Two 150 mm² cables bring the current of a submerged arc torch, 1,000 A at 60% duty, to this part. It passes the current on to the contact tube below and guides the wire into it.

The wire's vertical axis is the datum. The tube, 24 mm across, has an M16 end 19 mm long, of which the 4 mm next to the shoulder are relieved and the other 15 mm threaded, and its shoulder must seat square to the axis. A support bar's flat face lies 40 mm behind the axis; its two M8 screws are 8 mm to the left, seen from the front, and 20 mm apart in height, the lower one 10 mm above the tube's seat. The cable lugs have 32 mm wide palms with holes for M12 bolts. They are to lie on the left and right, 34 mm in front of the axis, level with the middle of the two screws. The feed plate ends 48 mm above the tube's seat. Wire up to 5 mm thick comes from above. 300 a year.

At 60% duty the heating current is 1,000 × √0.6 = 775 A. Copper carries it coolest, and one solid block saves every joint but those to the lugs and the tube. It is milled from bar and tapped from three sides.

The block is 32 mm wide, 91 mm deep and 40 mm high. On the current's way from the lugs to the tube, the smallest section is at the M12 hole, 32 × 28 = 896 mm², so the density stays under 0.9 A/mm². The height of 40 mm leaves 8 mm to the feed plate.

One M12 thread runs straight through, and a bolt enters from each side. Both lugs thus lie on flat copper, with half the current each.

The M16 thread is 22 mm deep for the tube's 19 mm. The tube seats on its shoulder and not on the thread's end, which gives a sound contact. From above, a 6.5 mm hole with a 3 mm countersink leads the wire in.

Two M8 threads, 13 mm deep, hold the block to the bar and stay clear of the tube's hole.

The part in CadQuery (millimetres):

```python
"""Terminal block, with z up and y to the front. The wire's axis is at x = 0, y = -22, and the tube's seat at z = -190."""

import math
import cadquery as cq

PITCH = {3: 0.5, 4: 0.7, 5: 0.8, 6: 1, 8: 1.25, 10: 1.5, 12: 1.75, 16: 2}
WIRE = 4  # the electrode
PLATE_EDGE = -62
ROLL_D = 40
WIRE_Y = -(ROLL_D + WIRE) / 2
BLOCK_Z, BLOCK_HALF, BLOCK_SCREWS, LUG_Y = (-190, -150), 16, (-160, -180), 12


def tapped(plane, point, size, depth):
    """A blind thread along the plane's y, with the core drill three pitches deeper."""
    core, floor = round(size - PITCH[size] + 0.01, 1), depth + 3 * PITCH[size]
    tip = floor + core / 2 * math.tan(math.radians(20))
    return (
        cq.Workplane(plane, origin=point)
        .polyline([(0, 0), (size / 2, 0), (size / 2, depth), (core / 2, depth), (core / 2, floor), (0, tip)])
        .close()
        .revolve(360, (0, 0, 0), (0, 1, 0))
    )


low, high = BLOCK_Z
terminal = (
    cq.Workplane("XY", origin=(0, PLATE_EDGE, low))
    .box(2 * BLOCK_HALF, LUG_Y + 17 - PLATE_EDGE, high - low, centered=(True, False, False))
    .edges("|Z and <Y").fillet(2)
    .edges("|Z and >Y").fillet(3)
)
terminal = terminal.cut(tapped("XZ", (0, WIRE_Y, low), 16, 22))
terminal = (
    terminal.faces(">Z").workplane(origin=(0, WIRE_Y, high))
    .cskHole(6.5, 6.5 + 2 * 3, 90, depth=20)
)
terminal = (
    terminal.faces("<X").workplane(origin=(-BLOCK_HALF, LUG_Y, sum(BLOCK_Z) / 2))
    .hole(12, 2 * BLOCK_HALF)  # for cable lugs with 13 mm holes
)
for z in BLOCK_SCREWS:
    terminal = terminal.cut(tapped("XY", (8, PLATE_EDGE, z), 8, 13))

result = terminal
```
